We need a pinion that takes a servo motor's torque to the gear that turns a robot's base. The motor shaft has a 30 mm involute spline (module 1, 28 teeth, 20° pressure angle, 25.5 mm root diameter), 38 mm long from a shoulder to the shaft's end, with an M10 thread in that end. The gear has 80 teeth of module 2.5 and lies 130 mm from the shaft's axis; its teeth span 16 to 46 mm from the shoulder. Torque is 36 N m continuous and 94 N m at peak, both ways, at up to 3,000 rpm in oil. The pinion goes in together with the motor, through an 80 mm hole. 800 a year.

The centre distance fixes the tooth count: 2 × 130 − 200 leaves a 60 mm pitch circle, which is 24 teeth of module 2.5. At peak the teeth carry 94 / 0.03 = 3.1 kN. The contact stress is about 475 × √(3,100 / (30 × 60) × 1.3) = 710 MPa, reversing at motor speed, so I choose 16MnCr5 and case-harden it.

The blank is turned, the teeth are hobbed and the spline is broached right through. The teeth are 34 mm wide and cover the gear's 30 mm with 4 mm over. A 46 mm hub carries on to the motor's shoulder, 46 mm from the front face.

That front face stands 8 mm beyond the shaft's end, so a screw and washer in the shaft pull the pinion against the shoulder. Between spline and tooth roots there remain almost 12 mm of steel.

CAD program (build123d, mm):

```python
"""A1 pinion: z = 0 is its front face, and the motor's shoulder lies at z = 46."""

import math
from typing import NamedTuple
from build123d import *

Z = Vector(0, 0, 1)
CUT = Mode.SUBTRACT


def polar(radius, angle, x=0, y=0):
    return x + radius * math.cos(math.radians(angle)), y + radius * math.sin(math.radians(angle))


def ring(count, circle, start=0):
    return tuple(polar(circle / 2, start + 360 * k / count) for k in range(count))


class Bolts(NamedTuple):
    """A pattern of screws; grip is the thickness under their heads."""
    name: str
    points: tuple
    size: int
    length: int
    grip: float
    kind: str = "Cap screw"


class Motor(NamedTuple):
    """A servo motor: flange face at z = 0, shaft toward -z, sockets on the +x side."""
    flange: float
    body: float
    notch: float
    spigot: float
    length: float
    cap: float
    total: float
    shaft: float
    shoulder: float
    spline: int
    end_thread: int
    socket: tuple
    bolts: Bolts


EDGE = 0.5
MAIN_MOTOR = Motor(192, 180, 60, 180, 250, 140, 320, 58, 20, 30, 10, (110, 24, 245), Bolts("main motor", ring(4, 215, 45), 12, 35, 16))
A1_MODULE = 2.5
A1_PINION_TEETH = 24
A1_PINION_WIDTH, A1_PINION_LENGTH = 34, 46


def outline(points):
    """A closed wire through corners (u, v) or (u, v, radius)."""
    corners, ends = [Vector(p[0], p[1]) for p in points], []
    for k, (point, here) in enumerate(zip(points, corners)):
        if len(point) < 3:
            ends.append((here,))
            continue
        back, on = (corners[k - 1] - here).normalized(), (corners[(k + 1) % len(corners)] - here).normalized()
        half = math.radians(back.get_angle(on)) / 2
        reach = point[2] / math.tan(half)
        ends.append((here + back * reach, here + (back + on).normalized() * (point[2] / math.sin(half) - point[2]), here + on * reach))
    edges = []
    for before, corner in zip(ends[-1:] + ends, ends):
        edges.append(Edge.make_line(before[-1], corner[0]))
        if len(corner) == 3:
            edges.append(Edge.make_three_point_arc(*corner))
    return Wire(edges)


def region(points, plane=Plane.XY):
    return Face(outline(points)).moved(plane.location)


def turned(points, plane=Plane.XY, mode=Mode.ADD):
    """Revolves corners (radius, height) about the plane's normal."""
    section = region(points, Plane(plane.origin, plane.x_dir, -plane.y_dir))
    return revolve(section, Axis(plane.origin, plane.z_dir), mode=mode)


def prism(points, plane, depth, mode=Mode.ADD):
    return extrude(region(points, plane), depth, dir=plane.z_dir, mode=mode)


def steps(start, *stages):
    """The corners (radius, z) of stages (diameter, up to z)."""
    corners = []
    for d, end in stages:
        corners += [(d / 2, start), (d / 2, end)]
        start = end
    return corners


def chamfered(outside, inside=None):
    """A turned piece's outside and bore, each from its low end up, with the square outer corners broken."""
    inside = inside or [(0, outside[0][1]), (0, outside[-1][1])]
    loop, broken = [Vector(*p) for p in outside + inside[::-1]], []
    for k, here in enumerate(loop):
        back, on = loop[k - 1] - here, loop[(k + 1) % len(loop)] - here
        square = here.X > 0 and abs(back.dot(on)) < 1e-6 and on.cross(back).Z > 0 and min(back.length, on.length) > 2.5 * EDGE
        broken.append([(p.X, p.Y) for p in ([here + back.normalized() * EDGE, here + on.normalized() * EDGE] if square else [here])])
    return sum(broken[:len(outside)], []), sum(broken[len(outside):], [])[::-1]


def lathe(outside, inside=None):
    outside, inside = chamfered(outside, inside)
    turned(outside + inside[::-1])


def tooth_gap(module, teeth, backlash):
    """One flank of an involute tooth gap that lies on +x: its foot, its pitch point and its tip."""
    pitch, pressure = module * teeth / 2, math.radians(20)
    flank = []
    for r in (pitch - 1.05 * module, pitch, pitch + module):
        roll = math.acos(min(pitch * math.cos(pressure) / r, 1))
        half = (math.pi * module / 2 + backlash) / (2 * pitch) + math.tan(roll) - roll - math.tan(pressure) + pressure
        flank.append(Vector(r * math.cos(half), r * math.sin(half)))
    return flank


def hob(module, teeth, start, end):
    """Involute teeth, with a gap on +x."""
    flank = tooth_gap(module, teeth, 0.04 * module)
    other, root, edges = [Vector(p.X, -p.Y) for p in flank[::-1]], Vector(module * (teeth / 2 - 1.25), 0), []
    for k in range(teeth):
        for arc in (other, (other[-1], root, flank[0]), flank):
            edges.append(Edge.make_three_point_arc(*(p.rotate(Axis.Z, 360 * k / teeth) for p in arc)))
        edges.append(Edge.make_line(flank[-1].rotate(Axis.Z, 360 * k / teeth), other[0].rotate(Axis.Z, 360 * (k + 1) / teeth)))
    teeth_outline = Wire(edges).scale(1 - 0.02 / (module * teeth))
    extrude(Face(Wire.make_circle(module * (teeth / 2 + 2)), [teeth_outline]).moved(Pos(0, 0, start)), end - start, dir=Z, mode=CUT)


def spline_hole(d):
    """The broach's outline for a spline of module 1 and outside diameter d."""
    teeth, corners = d - 2, []
    slope = math.tan(math.radians(20 + 90 / teeth))
    for k in range(teeth):
        for rise, side in ((1.05, -1), (-0.8, -1), (-0.8, 1), (1.05, 1)):
            r = teeth / 2 + rise
            corners.append(polar(r, 360 * k / teeth + side * math.degrees(math.asin((math.pi / 4 - 0.01 + rise * slope) / r))))
    return corners


def spline_bore(d):
    """The hole that the broach starts from."""
    return d - 4


def broach(d, start, end):
    prism(spline_hole(d), Plane.XY.offset(start), end - start, CUT)


A1_PINION = (steps(0, (A1_MODULE * (A1_PINION_TEETH + 2), A1_PINION_WIDTH), (46, A1_PINION_LENGTH)), steps(0, (spline_bore(MAIN_MOTOR.spline), A1_PINION_LENGTH)))

with BuildPart() as pinion:
    lathe(*A1_PINION)
    hob(A1_MODULE, A1_PINION_TEETH, 0, A1_PINION_WIDTH)
    broach(MAIN_MOTOR.spline, 0, A1_PINION_LENGTH)

result = pinion.part
```
